An expanding drum grips a foil roll when a draw rod pulls a sleeve with wedges along the drum's shaft, and this part closes the sleeve's free end and links it to the rod. From the sleeve's end face, the sleeve is 146 mm outside and threaded M135 × 2 for 24 mm inward, the 40 mm rod ends 3 mm outside with a central M16 thread, and at full draw the 120 mm shaft's end comes to 3 mm inside. The rod pulls to open the drum and pushes to close it, with 18 kN each way; the drum's ribs come within 87 mm of the axis, and 16 pieces are needed a year.

Pull and push take different ways through this cap. When the rod pulls, the head of its M16 screw draws on the cap, and the 146 mm flange pushes on the sleeve's end face, so the large thread is not loaded. When it pushes, the rod bears on the cap's floor and the M135 × 2 thread holds.

The web under the screw's head is 13 mm thick: 18 kN/(π × 24 × 13 mm²) = 18 MPa in shear. A 41 mm recess, 3 mm deep, centres the rod.

The threaded skirt is 18 mm long in a 24 mm thread, and a groove behind the thread lets the flange seat. The skirt is bored to 122 mm because the 120 mm shaft enters it at full draw.

All of this is round, so it is turned from S355 bar. Two 6 mm holes in the front take a pin spanner. The front tapers from 146 to 76 mm.

CAD program (build123d, mm):

```python
"""Wedge cap."""

import math
from build123d import *

def spoke(radius, angle, centre=(0, 0)):
    return centre[0] + radius * math.cos(math.radians(angle)), centre[1] + radius * math.sin(math.radians(angle))


def circle_of(diameter, count, start=0, centre=(0, 0)):
    return [spoke(diameter / 2, start + 360 * k / count, centre) for k in range(count)]


UP = (0, 0, 1)
REAR = (1, 0, 0)
FAR = (0, 1, 0)
CUT = Mode.SUBTRACT
CLEARANCE = {4: 4.5, 5: 5.5, 6: 6.6, 8: 9, 10: 11, 12: 13.5, 16: 17.5, 20: 22}  # ISO 273 medium
COUNTERBORE = {4: 8, 5: 10, 6: 11, 8: 15, 10: 18, 12: 20, 16: 26, 20: 33}
DRUM_SHAFT_D = 120
WEDGE_SLEEVE_D = 146
CAP_THREAD = 135
CAP_THREAD_L = 18
CAP_RELIEF_W = 4.15


def closed(runs):
    """A face bounded by points and three-point arcs, with straight lines between them."""
    edges = [Edge.make_three_point_arc(*run) for run in runs if len(run) == 3]
    edges += [Edge.make_line(a[-1], b[0]) for a, b in zip(runs, runs[1:] + runs[:1]) if (Vector(a[-1]) - Vector(b[0])).length > 1e-5]
    return Face(Wire.combine(edges)[0])


def rounded(corners):
    """A polygon; a third number rounds that corner."""
    spots, runs = [Vector(c[:2]) for c in corners], []
    for k, (corner, spot) in enumerate(zip(corners, spots)):
        if len(corner) == 2 or not corner[2]:
            runs.append([spot])
            continue
        a, b = (spots[k - 1] - spot).normalized(), (spots[(k + 1) % len(spots)] - spot).normalized()
        half = math.acos(a.dot(b)) / 2
        back = corner[2] / math.tan(half)
        runs.append([spot + a * back, spot + (a + b).normalized() * corner[2] * (1 / math.sin(half) - 1), spot + b * back])
    return closed(runs)


def prism(axis, span, *outlines, mode=Mode.ADD):
    """Extrudes sketches along an axis, from one level to the other."""
    plane, way = {"x": (Plane.YZ, REAR), "y": (Plane.XZ, FAR), "z": (Plane.XY, UP)}[axis]
    start = Pos(Vector(way) * min(span)) * plane.location
    extrude([(o if isinstance(o, Face) else rounded(o)).moved(start) for o in outlines], amount=abs(span[1] - span[0]), dir=way, mode=mode)


def disc(axis, span, diameter, *centres, mode=Mode.ADD):
    prism(axis, span, *[Face(Wire.make_circle(diameter / 2, Plane((*c, 0)))) for c in centres or [(0, 0)]], mode=mode)


def bore(axis, span, diameter, *centres):
    disc(axis, span, diameter, *centres, mode=CUT)


def turned(*profile, mode=Mode.ADD):
    """Revolves (diameter, y) points about the y axis; a third number rounds that corner."""
    revolve(rounded([(p[0] / 2, *p[1:]) for p in profile]), Axis.Y, mode=mode)


with BuildPart() as piece:
    turned((COUNTERBORE[16], -26), (76, -26), (WEDGE_SLEEVE_D, -8), (WEDGE_SLEEVE_D, 0), (CAP_THREAD - 3.5, 0), (CAP_THREAD - 3.5, CAP_RELIEF_W), (CAP_THREAD, CAP_RELIEF_W), (CAP_THREAD, CAP_THREAD_L),
           (DRUM_SHAFT_D + 2, CAP_THREAD_L), (DRUM_SHAFT_D + 2, 0), (41, 0), (41, -3), (CLEARANCE[16], -3), (CLEARANCE[16], -16), (COUNTERBORE[16], -16))
    bore("y", (-26, -18), 6, *circle_of(56, 2))

result = piece.part
```
